We need 40,000 tyres a year for a 165 g classroom car that steers by driving its two wheels at different speeds on desks and printed mats. The axle runs 21.8 mm above the floor. The hub's seat is 26.4 mm across, with a ridge at its middle 0.9 high, 1.8 wide at the root and 0.9 at the crest; from that middle the hub reaches 5.7 mm outward and 8.2 mm inward.

The chassis edge lies 10.7 mm inward of the same middle, and ahead of the axle another edge crosses at 24 mm. Each tyre carries 0.6 N, briefly 8 N, and must grip well enough to climb a 1 mm mat edge. It is fitted by hand and must stay on without glue.

Grip comes first, so the material is natural rubber. The axle height fixes the diameter at 43.6. A width of 18.4 leaves 1.5 to the chassis edge.

Only a middle web, 5 wide, touches the hub. Its bore is 25.5, so it sits stretched by 0.9/25.5 = 3.5%, and a groove in it locks on the ridge. On both sides of the web the tyre is hollow out to 35.4, which saves rubber and leaves the tread soft under so light a car.

The side openings are 29, smaller than the hollows behind them, so a plain two-plate mould can't form the inside. The tyre is compression moulded round a loose core split at the web, and the rubber stretches 22% to let each half out. The plates meet at a thin rib on the tread's centre line. Twenty S-shaped grooves, 2.8 wide, have floors that fall toward the sides, the way the plates leave.

The model, in build123d:

```python
"""Tyre."""

from build123d import *

SIDES = (1, -1)  # left, right
TYRE_D = 43.6
TYRE_W = 18.4
CROWN_DROP, SHOULDER_R = 1.7, 2.4
GROOVES, GROOVE_W, GROOVE_DEPTH, GROOVE_SWAY, GROOVE_FALL = 20, 2.8, 1.6, 1.35, 1.3
TREAD_RIB_W, TREAD_RIB_DROP = 0.9, 0.3
LIP_BORE, LIP_T = 29.0, 2.4
TYRE_ROOM_D, TYRE_WEB = 35.4, 5.0  # air room each side of the web
HUB_D = 26.4
HUB_RIDGE_H, HUB_RIDGE_W = 0.9, 1.8
TYRE_STRETCH = 0.9  # on the diameter


def tread_groove():
    """One S-shaped groove at +y, with the rib that crosses it."""
    r, half = TYRE_D / 2, TYRE_W / 2 + 0.6
    floor, rib = r - GROOVE_DEPTH, TREAD_RIB_W / 2
    with BuildPart() as groove:
        with BuildSketch(Plane.XZ.offset(-r - 1)):
            with BuildLine():
                for x in (-GROOVE_W / 2, GROOVE_W / 2):
                    ThreePointArc((x, 0), (x - GROOVE_SWAY, half / 2), (x, half))
                    ThreePointArc((x, 0), (x + GROOVE_SWAY, -half / 2), (x, -half))
                for z in (-half, half):
                    Line((-GROOVE_W / 2, z), (GROOVE_W / 2, z))
            make_face()
        extrude(amount=r - LIP_BORE / 2)
        with BuildSketch(Plane.XZ):
            with BuildLine():
                Polyline((floor - GROOVE_FALL, half + 1), (0, half + 1), (0, -half - 1), (floor - GROOVE_FALL, -half - 1))
                ThreePointArc((floor - GROOVE_FALL, -half - 1), (floor, 0), (floor - GROOVE_FALL, half + 1))
            make_face()
            Polygon((0, -rib), (r - TREAD_RIB_DROP, -rib), (r - TREAD_RIB_DROP, rib), (0, rib), align=None)
        revolve(axis=Axis.Z, mode=Mode.SUBTRACT)
    return groove.part


r, half, seat = TYRE_D / 2, TYRE_W / 2, (HUB_D - TYRE_STRETCH) / 2
lip, room, web, ridge = LIP_BORE / 2, TYRE_ROOM_D / 2, TYRE_WEB / 2, HUB_RIDGE_W / 2
groove = tread_groove()
with BuildPart() as tyre:
    with BuildSketch(Plane.XZ) as section:
        with BuildLine():
            ThreePointArc((r - CROWN_DROP, -half), (r, 0), (r - CROWN_DROP, half))
            for s in SIDES:
                Polyline((r - CROWN_DROP, s * half), (lip, s * half), (lip, s * (half - LIP_T)), (room - 0.8, s * (half - LIP_T)), (room, s * web),
                         (seat, s * web), (seat, s * ridge), (seat + HUB_RIDGE_H, s * ridge / 2))
            Line((seat + HUB_RIDGE_H, -ridge / 2), (seat + HUB_RIDGE_H, ridge / 2))
        make_face()
        fillet(section.vertices().filter_by(lambda v: v.X > room + 1), SHOULDER_R)
        fillet(section.vertices().filter_by(lambda v: abs(v.X - lip) < 0.01), 0.5)
        fillet(section.vertices().filter_by(lambda v: room - 0.81 < v.X < room + 0.01 and abs(v.Y) < half - 1), 1.0)
    revolve(axis=Axis.Z)
    with PolarLocations(0, GROOVES):
        add(groove, mode=Mode.SUBTRACT)

result = tyre.part
```
